This is the front half of a toy robot's body; 200,000 are needed a year. It closes onto a back half at an upright seam plane. Heights are above the floor, and forward distances are from the seam.

- Bearings centred on the seam, shared with the back half: hip journals 7.1 mm at height 142 and shoulder journals 9 mm at 203.5, both across the body; an upright neck of 11 mm, with an O-ring 11 x 1.5 round it at height 219.6 for friction.
- A 3 x 68 mm steel shaft lies across the body at height 142, 11 mm forward, and must not move. A leg link can load it with 83 N, 28 mm from the middle.
- The back half has 2.6 mm holes with 4.7 mm recesses, 1 mm deep, at (±13.5, 210.3), (0, 166) and (0, 131.8).
- Sensor board: face 20 mm forward, holes at (±12, 184).
- Three 6.4 mm sensor sleeves at height 195.4, pitch 9.2, joined by webs up to 3.8 mm high; an 8.6 mm button at 177.8.
- Trim pegs of 3 mm at (±18, 199) and (±11, 157.5).
- Two motor sockets, centred on the seam at height 133.7, one in each side wall of the pelvis: 4.2 mm high and 5.6 mm fore and aft, with a tail of 2.4 x 4 mm through the rib inside.

Hips, shoulders and neck have their axes on the seam, so each of these bearings is half a bore in this shell, and the moving parts are simply laid in before the body closes. That also lets the mould open straight. Only the link shaft's holes run across, and two slides draw them.

The shell is injection moulded in ABS with 1.6 mm walls. A solid block behind each pelvis wall gives the shaft about 5.7 mm of seat, 0.04 mm under its size for a press fit. With 83 N at 28 mm and seats centred 15 mm out, the nearer seat takes 83 x 43 / 30 = 119 N, or 7 MPa.

Hip and shoulder bores have only 0.15 mm of play, since they keep the robot upright. Ribs carry these bearings into the wall. Four posts end in spigots that locate in the back half's recesses, with pilots for 2.3 mm tapping screws, so no screw shows in front. A 0.8 mm lip keeps the seam in line.

The model, in FreeCAD:

```python
"""Torso front, as it lies in its mould: x across, y up from the floor, z forward from the seam."""

import math
import FreeCAD as App
import Part
from FreeCAD import Vector

WALL = 1.6
DRAFT, PIN_DRAFT = 1.5, 0.7
SEAM = 0.1  # each half stands this far off the middle of its seam
PLAY = 0.3  # on the diameter of a moulded journal
CLOSE = 0.15
PRESS = 0.04
LIP_H, LIP_PLAY = 0.8, 0.1  # the stepped lip of a seam, which parts the wall in two
CEMENT = 0.12  # on the diameter of a cemented peg
PILOT_D = 1.8
POST_D = 4.6
PILOT_L = 8
SPIGOT_L = 1
BOARD_PILOT_L = 5.5
KNEE_Z = 89
THIGH_L = 53
HIP_Z = KNEE_Z + THIGH_L
SHOULDER_Z = 203.5
LINK_Y = -11  # the parallel link lies ahead of hip and knee
SHAFT_D = 3
RING_CORD, RING_SQUEEZE = 1.5, 0.35  # friction rings, NBR 70, squeezed 17 to 30%


def tan(degrees):
    return math.tan(math.radians(degrees))


def both_sides(half):
    """An outline from its right half, given from bottom to top."""
    return half + [(-x, y) for x, y in reversed(half) if x]


def flipped(outline):
    return [(-c[0], *c[1:]) for c in outline]


def oblong(x0, x1, y0, y1, r=0):
    return [(x0, y0, r), (x1, y0, r), (x1, y1, r), (x0, y1, r)]


def rim(points, radii):
    """A closed wire through the points, each corner rounded."""
    ends = []
    for i, (p, r) in enumerate(zip(points, radii)):
        a, b = points[i - 1] - p, points[(i + 1) % len(points)] - p
        if not r:
            ends.append((p, None, p))
            continue
        half = a.getAngle(b) / 2
        room = [v.Length * (0.48 if radii[j % len(points)] else 0.95) for v, j in ((a, i - 1), (b, i + 1))]
        run = min(r / math.tan(half), *room)
        bulge = run * math.tan(half) * (1 / math.sin(half) - 1)
        a.normalize()
        b.normalize()
        ends.append((p + a * run, p + (a + b).normalize() * bulge, p + b * run))
    edges = []
    for i, (start, middle, end) in enumerate(ends):
        if middle is not None:
            edges.append(Part.Arc(start, middle, end).toShape())
        edges.append(Part.LineSegment(end, ends[(i + 1) % len(ends)][0]).toShape())
    return Part.Wire(edges)


def level(outline, z, inset=0.0):
    """The outline at height z, drawn in by inset."""
    cs = [(*c, 0)[:3] for c in outline]
    hand = math.copysign(1, sum(a[0] * b[1] - b[0] * a[1] for a, b in zip(cs, cs[1:] + cs[:1])))
    sides = []
    for a, b in zip(cs, cs[1:] + cs[:1]):
        length = math.dist(a[:2], b[:2])
        nx, ny = hand * (a[1] - b[1]) / length, hand * (b[0] - a[0]) / length
        sides.append((nx, ny, nx * a[0] + ny * a[1] + inset))
    points, radii = [], []
    for c, (a, b, e), (p, q, f) in zip(cs, sides[-1:] + sides, sides):
        det = a * q - b * p
        points.append(Vector((e * q - b * f) / det, (a * f - e * p) / det, z))
        radii.append(c[2] and max(c[2] - math.copysign(1, det * hand) * inset, 0.4))
    return rim(points, radii)


def pad(outline, top, edge, wall=0.0, base=SEAM):
    """The outline raised from base to top with draft. edge (rise, run) bevels the top edge.
    With a wall, it is the room inside, open at the base."""
    rise, run = [max(e - wall * 0.6, 0.3) for e in edge]
    top -= wall
    steps = ((base - (wall > 0), 0), (top - rise, 0), (top, run))
    return Part.makeLoft([level(outline, z, wall + inset + tan(DRAFT) * (z - base)) for z, inset in steps], True, True)


def prism(outline, z0, z1, draft=0.0):
    """The outline, true at z0, run up or down to z1; with draft it narrows on the way."""
    if not draft:
        return Part.Face(level(outline, z0)).extrude(Vector(0, 0, z1 - z0))
    return Part.makeLoft([level(outline, z0), level(outline, z1, tan(draft) * abs(z1 - z0))], True, True)


def turned(profile, at=(0, 0), on=App.Placement()):
    """The profile (radius, height, corner radius) turned about the z axis of the placement through at."""
    face = Part.Face(rim([Vector(c[0], 0, c[1]) for c in profile], [c[2] if len(c) > 2 else 0 for c in profile]))
    place = on * App.Placement(Vector(at[0], at[1], 0), App.Rotation(Vector(0, 0, 1), 37))
    return face.revolve(Vector(0, 0, 0), Vector(0, 0, 1), 360).transformed(place.toMatrix())


def peg(d, z0, z1, at=(0, 0), draft=PIN_DRAFT, on=App.Placement()):
    """A round peg, d across at z0 and narrower by its draft at z1."""
    lean = tan(draft) * abs(z1 - z0)
    return turned([(0, z0), (d / 2, z0), (d / 2 - lean, z1), (0, z1)], at, on)


def post(at, z=-2.0, d=POST_D):
    """A post that stands in a shell's room, from z up to the wall."""
    return peg(d, z, 40, at, -PIN_DRAFT)


def rib(x0, x1, y0, y1, z=-2.0):
    return prism(oblong(x0, x1, y0, y1), z, 40, -PIN_DRAFT)


def spigot(at, reach=SPIGOT_L):
    """The end of a post, which locates in the seat of the other half."""
    r = POST_D / 2 - 0.05
    return turned([(0, 0.6), (r, 0.6), (r - tan(PIN_DRAFT) * (reach + 0.3), 0.3 - reach), (r - 0.35, -reach), (0, -reach)], at)


def pilot(at, z=-SPIGOT_L, depth=PILOT_L):
    r = PILOT_D / 2
    return turned([(0, z - 1), (r + 0.25, z - 1), (r + 0.25, z), (r + 0.03, z + 0.4), (r + 0.03 - tan(PIN_DRAFT) * depth, z + depth), (0, z + depth)], at)


def lip(skin, wall=WALL):
    """The inner half of a rim, which stands past the seam and locates the other shell. skin gives the shell's body for a wall."""
    top = 0.3
    sheet = Part.Face(level(oblong(-100, 100, -100, 300), top))
    bands = []
    for depth in ((wall + LIP_PLAY) / 2, wall - 0.03):
        face = max(skin(depth).common(sheet).Faces, key=lambda f: f.Area)
        bands.append(Part.Face(face.OuterWire).extrude(Vector(0, 0, -LIP_H - top)))
    return bands[0].cut(bands[1])


ALONG_X = App.Placement(Vector(0, 0, 0), App.Rotation(Vector(1, 1, 1), 120))  # x to y, y to z, z to x
ALONG_Y = App.Placement(Vector(0, 0, 0), App.Rotation(Vector(1, 0, 0), -90))


def spline(points, start, end):
    """The cubic spline through the points at even steps of its parameter, with the derivatives start and end."""
    n = len(points) - 1
    rows = [(points[0] + start * (1 / 3), 0)]
    for i in range(1, n):
        a, c = 1 / 4 if i == 1 else 1 / 6, 1 / 4 if i == n - 1 else 1 / 6
        g, h = rows[-1]
        pivot = 1 - a - c - a * h
        rows.append(((points[i] - g * a) * (1 / pivot), c / pivot))
    poles = [points[-1], points[-1] - end * (1 / 3)]
    for g, h in rows[:0:-1]:
        poles.append(g - poles[-1] * h)
    poles += [rows[0][0], points[0]]
    curve = Part.BSplineCurve()
    curve.buildFromPolesMultsKnots(poles[::-1], [4] + [1] * (n - 1) + [4], [float(k) for k in range(n + 1)], False, 3)
    return curve.toShape()


def arch(x, half, high, full, lean):
    """A half section at height x of an upright shell: half wide at the seam, high across it, leaning by lean."""
    drop = tan(DRAFT + 0.5) * high
    turns = [k * math.pi / 400 for k in range(401)]
    rise = [math.sin(t) ** (2 / full) if 0 < k < 400 else 0 for k, t in enumerate(turns)]
    fine = [Vector((half - drop * r) * math.copysign(abs(math.cos(t)) ** (2 / full), math.cos(t)), x + lean * high * r, high * r) for t, r in zip(turns, rise)]
    run = [0]
    for a, b in zip(fine, fine[1:]):
        run.append(run[-1] + (b - a).Length)
    points = [fine[0]]
    for k in range(1, 14):
        s = run[-1] * k / 14
        i = sum(r <= s for r in run) - 1
        points.append(fine[i] + (fine[i + 1] - fine[i]) * ((s - run[i]) / (run[i + 1] - run[i])))
    points.append(fine[-1])
    ways = [Vector(-drop, way * lean * high, way * high).normalize() * (run[-1] / 14) for way in (1, -1)]
    return Part.Wire([spline(points, *ways), Part.LineSegment(fine[-1], fine[0]).toShape()])


def dome(rows, wall=0.0, count=15):
    """A smooth half shell along y through rows (y, half width, depth, fullness). With a wall it is the room inside; a negative wall gives a layer outside."""
    steps = [math.hypot(b[0] - a[0], max(abs(b[1] - a[1]), abs(b[2] - a[2]))) for a, b in zip(rows, rows[1:])]
    rates = [[(v - u) / h for u, v in zip(a, b)] for a, b, h in zip(rows, rows[1:], steps)]
    slopes = [rates[0], *([2 * p * q / (p + q) if p * q > 0 else 0 for p, q in zip(a, b)] for a, b in zip(rates, rates[1:])), rates[-1]]
    sections, base = [], SEAM - 0.5 * abs(wall) - 0.3 * bool(wall)
    for i in range(count):
        s, k = i * sum(steps) / (count - 1), 0
        while k < len(steps) - 1 and s > steps[k]:
            s, k = s - steps[k], k + 1
        t, h = s / steps[k], steps[k]
        ends = list(zip(rows[k], rows[k + 1], slopes[k], slopes[k + 1]))
        y, half, high, full = [(1 + 2 * t) * (1 - t) ** 2 * a + t * (1 - t) ** 2 * h * p + t * t * (3 - 2 * t) * b + t * t * (t - 1) * h * q for a, b, p, q in ends]
        dy, dw, dh, _ = [6 * t * (t - 1) * (a - b) / h + (1 - t) * (1 - 3 * t) * p + t * (3 * t - 2) * q for a, b, p, q in ends]
        way = 1 - 2 * i / (count - 1)
        rise = max((dw / math.hypot(dy, dw), dh / math.hypot(dy, dh)), key=abs)
        rise += (way - rise) * way ** 8
        half -= wall * (math.hypot(dy, dw) - dw * rise) / dy
        high -= wall * (math.hypot(dy, dh) - dh * rise) / dy
        sections.append(arch(y + wall * rise, half, high - base, full, way * tan(DRAFT)).translated(Vector(0, 0, base)))
    return Part.makeLoft(sections, True, False, False, 8)


HUB_D = 7
WIRE_R = 8.3  # the motor's plug lies this far under the hip's axis


def crown_height(module, pinion, shift):
    return module * (pinion / 2 + shift + 1.3)


CHEST = ((169, 20.5, 25.5, 3.6), (174, 24, 27, 3.8), (182, 28, 28.5, 4), (192, 29.8, 29, 4), (203, 29.3, 27.6, 4), (210.5, 27.7, 24.3, 4), (215.5, 24, 20, 3.6), (217.8, 19, 15, 3.2))
PELVIS = ((128, 15, 9.5, 3), (130, 18, 14, 3.2), (134.5, 19, 17.6, 3.4), (141, 19, 20.5, 3.5), (148, 19, 22, 3.6), (160.5, 19, 22, 3.8))
TOP_Y = CHEST[-1][0]
WAIST = oblong(-18.3, 18.3, 153, 176)
SHIELD = both_sides([(7.2, 145.4), (14.3, 153), (14.3, 176)])
SHIELD_Z = 22.6
CROTCH_STRAP = both_sides([(5.5, 120), (5.5, 130), (6.8, 133.5)])
BELLY = both_sides([(19.5, 170.3), (23.3, 175), (27.3, 188.7), (25.3, 188.7), (20.8, 180.6), (15, 180.6), (6.5, 185.6)])
BELLY_FACET = ((9.6, 172.5), (18, 170.7), (22, 175), (19.8, 179.8), (14.4, 180))
BUTTON_Y, BUTTON_D = 177.8, 8.6
BUTTON_BLOCK, BUTTON_BLOCK_Z = oblong(-7.4, 7.4, 170.1, 185.5, 1), 32.7
SENSOR_Y, SENSOR_PITCH, WINDOW_D = 195.4, 9.2, 6.4
SENSORS = [(k * SENSOR_PITCH, SENSOR_Y) for k in (-1, 0, 1)]
PLATE_PEGS = ((-18, 199), (18, 199))
TRIM_PEG_D = 3
BUCKLE_PEGS = ((-11, 157.5), (11, 157.5))
TORSO_SCREWS = ((-13.5, 210.3), (13.5, 210.3), (0, 166), (0, 131.8))
SENSOR_BOARD_Z, SENSOR_BOARD_SCREWS = 20, ((-12, 184), (12, 184))
BAFFLE_Z = 26.3
NECK_D = 11
COLLAR_D, COLLAR_Y = 17.5, 220.7
SHOULDER_BLOCK_X, SHOULDER_D, HIP_RIB_X, HIP_RIB_T = 25, 9, 12.3, 1.3
SOCKET_NOSE = (4.2, 5.6)
SOCKET_TAIL = (2.4, 4)


def layer(rows, outline, high, z=4):
    """What the outline covers of a shell that stands high over the rows' own."""
    return dome(rows, -high).common(prism(outline, z, 45, 1))


def torso_skin(wall=0.0):
    bodies = [dome(CHEST, wall), dome(PELVIS, wall), pad(WAIST, 20.6, (5, 4), wall)]
    if not wall:
        bodies.append(layer(PELVIS, CROTCH_STRAP, 0.8, SEAM))
    bodies += [pad(BUTTON_BLOCK, BUTTON_BLOCK_Z, (1, 1), wall, base=20), pad(SHIELD, SHIELD_Z, (0.5, 0.5), wall, base=15)]
    if not wall:
        bodies += [layer(CHEST, BELLY, 1.7), layer(CHEST, BELLY_FACET, 2.6), layer(CHEST, flipped(BELLY_FACET), 2.6)]
        ring = turned([(0, TOP_Y - 1.2), (COLLAR_D / 2, TOP_Y - 1.2), (COLLAR_D / 2, COLLAR_Y - 0.25, 0.5), (0, COLLAR_Y + 0.05)], on=ALONG_Y)
        bodies.append(ring.common(prism(oblong(-20, 20, 200, 230), SEAM, 20)))
    return bodies[0].fuse(bodies[1:])


def ring_seat(d, start, end, ring_at):
    """The profile of a bore for a journal of d, from start to end, widened from ring_at on to squeeze a friction ring."""
    land, wide = (d + PLAY) / 2, d / 2 + RING_CORD - RING_SQUEEZE
    lean = math.copysign(0.05, end - start)
    return [(0, start), (land, start), (land, ring_at - lean), (wide, ring_at + lean), (wide, end), (0, end)]


def socket_box(size, x0, x1, grow=0.0):
    """size: high and wide, about the motor's socket."""
    high, wide = [v / 2 + grow for v in size]
    return prism(oblong(x0, x1, HIP_Z - WIRE_R - high, HIP_Z - WIRE_R + high), -wide, wide)


def torso_notches():
    """The halves of the neck, shoulder and hip bearings, and of the seats for the motors' sockets."""
    notches = [turned(ring_seat(NECK_D, TOP_Y - 3, COLLAR_Y + 1, COLLAR_Y - 2.2), on=ALONG_Y)]
    for way in (1, -1):
        notches += [peg(SHOULDER_D + CLOSE, way * (SHOULDER_PLATE_X + CRANK_T), way * 32, (SHOULDER_Z, 0), on=ALONG_X),
                    peg(HUB_D + 0.1 + CLOSE, way * (HIP_PLATE_X + CRANK_T), way * 22, (HIP_Z, 0), on=ALONG_X),
                    socket_box(SOCKET_NOSE, way * 15.5, way * 22, 0.08), socket_box(SOCKET_TAIL, way * 11, way * 15, 0.08)]
    return notches


def bearing_ribs():
    ribs = []
    for way in (1, -1):
        ribs += [rib(way * SHOULDER_BLOCK_X, way * 40, SHOULDER_Z - 6.4, SHOULDER_Z + 6.4), rib(way * HIP_RIB_X, way * (HIP_RIB_X + HIP_RIB_T), 125, HIP_Z + 5.2),
                 rib(way * (HIP_RIB_X + 0.5), way * 25, HIP_Z - 5.8, HIP_Z - 4.6)]
    return ribs


def link_shaft_holes():
    return [peg(SHAFT_D - PRESS, way * (HIP_RIB_X - 1), way * 60, (HIP_Z, -LINK_Y), 0, on=ALONG_X) for way in (1, -1)]


HIP_MODULE = 1
IDLER_TEETH = 10
IDLER_SHIFT = 0.3
HIP_PLATE_X = crown_height(HIP_MODULE, IDLER_TEETH, IDLER_SHIFT)
SHOULDER_PLATE_X, CRANK_T = 19.4, 2

inside = [*bearing_ribs(), *(post(p) for p in TORSO_SCREWS), *(post(p, SENSOR_BOARD_Z) for p in SENSOR_BOARD_SCREWS), *(post(p, BAFFLE_Z + 0.15, WINDOW_D + 2.2) for p in SENSORS),
          *(rib(way * (HIP_RIB_X + 0.5), way * 25, HIP_Z - 3, HIP_Z + 3, -LINK_Y - 3) for way in (1, -1))]
shell = torso_skin().cut(torso_skin(WALL).cut(inside))
shell = shell.fuse([lip(torso_skin), *(spigot(p) for p in TORSO_SCREWS)])
shell = shell.cut([*torso_notches(), *link_shaft_holes(), *(pilot(p) for p in TORSO_SCREWS), *(pilot(p, SENSOR_BOARD_Z, BOARD_PILOT_L) for p in SENSOR_BOARD_SCREWS),
                   *(peg(WINDOW_D + 0.2, 24, 33, p, 0) for p in SENSORS), prism(oblong(-SENSOR_PITCH, SENSOR_PITCH, SENSOR_Y - 2.2, SENSOR_Y + 2.2), 24, 33),
                   peg(BUTTON_D + PLAY, 29, 35, (0, BUTTON_Y), 0), *(peg(TRIM_PEG_D + CEMENT, 17, 31, p, 0) for p in (*PLATE_PEGS, *BUCKLE_PEGS))])

result = shell.removeSplitter()
Part.show(result)
```
